Three AAA cells, 35 g together, lie in the bottom of a toy's remote, and this door keeps them in through a 1 m drop. Only a screwdriver may open it, and the screw must stay with it. On the bottom face (z = 0), with the origin under the middle cell, the opening runs from x = -26.45 to 35.15. It is 35.7 mm wide up to about x = 26, then narrows to 12 mm. The cells reach down to z = 1.75. Past the wide end, the 1.5 mm thick bottom has two slots above it, 4.0 mm wide at y = ±5.4, open from z = 1.5 to 3.5 and out to x = -29.3. At x = 30.5 a screw boss faces down at z = 3.2, in a round recess 7.2 mm wide. Its screw has a 3.8 x 1.6 mm head, a 1.4 mm neck 5.7 mm long and a 2 mm thread. 200,000 a year.

One screw is enough if the other end hooks in. The door is an ABS plate, injection moulded, 1.5 mm thick: flush with the bottom outside and just under the cells inside. It has 0.2 mm of gap all round.

Two tabs, 3.4 mm wide, reach 1.75 mm past the door's wide end into the slots. Their undersides clear the bottom's wall by 0.15 mm and rise toward the tips, so the door can be hooked in at a slant and swung shut.

At the narrow end a cup, 6.6 mm across, rises to the boss at z = 3.2. The screw's head seats in it at z = 2.0 and stays 0.4 mm inside the bottom face. The hole is 1.7 mm: the 2 mm thread is driven through it once, and then the neck turns freely while the thread cannot fall back out.

The gates are on the tabs' tips, which touch nothing and are out of sight.

The model, in FreeCAD:

```python
"""Battery door. The point under the middle cell is at x = 0, y = -4.5 here."""

import math
import FreeCAD as App
import Part
from FreeCAD import Vector

DRAFT = 0.75
GRIP_WALL = 1.5
AAA_PITCH = 10.8
AAA_Y = -4.5
HOLD_WALL = 1.2
DOOR_X, DOOR_Y, DOOR_END_Y, DOOR_SCREW_X, DOOR_TAB_Y, DOOR_TAB_W, DOOR_CUP_D, DOOR_CUP_H = (-26.3, 35), 17.7, 6, 30.5, AAA_PITCH / 2, 3.4, 6.6, 3.2
DOOR_HOLE = 1.7
GRIP_HEAD_D = 4.4
tan = lambda degrees: math.tan(math.radians(degrees))


def post(d, z0, z1, draft=DRAFT):
    """A round boss, peg or core pin, d across at z0, narrowing toward z1."""
    return Part.makeCone(d / 2, d / 2 - (z1 - z0) * tan(draft), z1 - z0, Vector(0, 0, z0))


DOOR_SEAT_Z = DOOR_CUP_H - HOLD_WALL


def door_plan(by, radius=2):
    """It narrows toward its screw, and so stays on the flat of the bottom."""
    half = [(DOOR_X[0], DOOR_Y), (-DOOR_X[0], DOOR_Y), (DOOR_X[1], DOOR_END_Y)]
    points = [Vector(x, AAA_Y + y, 0) for x, y in half + [(x, -y) for x, y in reversed(half)]]
    face = Part.Face(Part.makePolygon(points + points[:1]))
    return face.makeOffset2D(-by, join=2), radius - by


plan, corner = door_plan(0.05)
plate = plan.extrude(Vector(0, 0, GRIP_WALL))
upright = [e for e in plate.Edges if abs(e.CenterOfMass.z - GRIP_WALL / 2) < 1e-4]
door = plate.makeFillet(corner, upright)

added = []
for y in (AAA_Y - DOOR_TAB_Y, AAA_Y + DOOR_TAB_Y):
    tab = [(DOOR_X[0] + 1.1, GRIP_WALL), (DOOR_X[0] + 1.1, GRIP_WALL + 1.3), (DOOR_X[0] - 1.7, GRIP_WALL + 1.3), (DOOR_X[0] - 1.7, GRIP_WALL + 0.5), (DOOR_X[0] - 0.9, GRIP_WALL + 0.15),
           (DOOR_X[0] + 0.05, GRIP_WALL + 0.15), (DOOR_X[0] + 0.05, GRIP_WALL)]
    points = [Vector(x, y - DOOR_TAB_W / 2, z) for x, z in tab]
    added.append(Part.Face(Part.makePolygon(points + points[:1])).extrude(Vector(0, DOOR_TAB_W, 0)))

screw = Vector(DOOR_SCREW_X, AAA_Y, 0)
added.append(post(DOOR_CUP_D, GRIP_WALL, DOOR_CUP_H).translated(screw))
door = door.multiFuse(added).removeSplitter()
door = door.cut(post(GRIP_HEAD_D, 0, DOOR_SEAT_Z).translated(screw))
door = door.cut(Part.makeCylinder(DOOR_HOLE / 2, DOOR_CUP_H + 2, screw - Vector(0, 0, 1)))

result = door.removeSplitter()
Part.show(result)
```
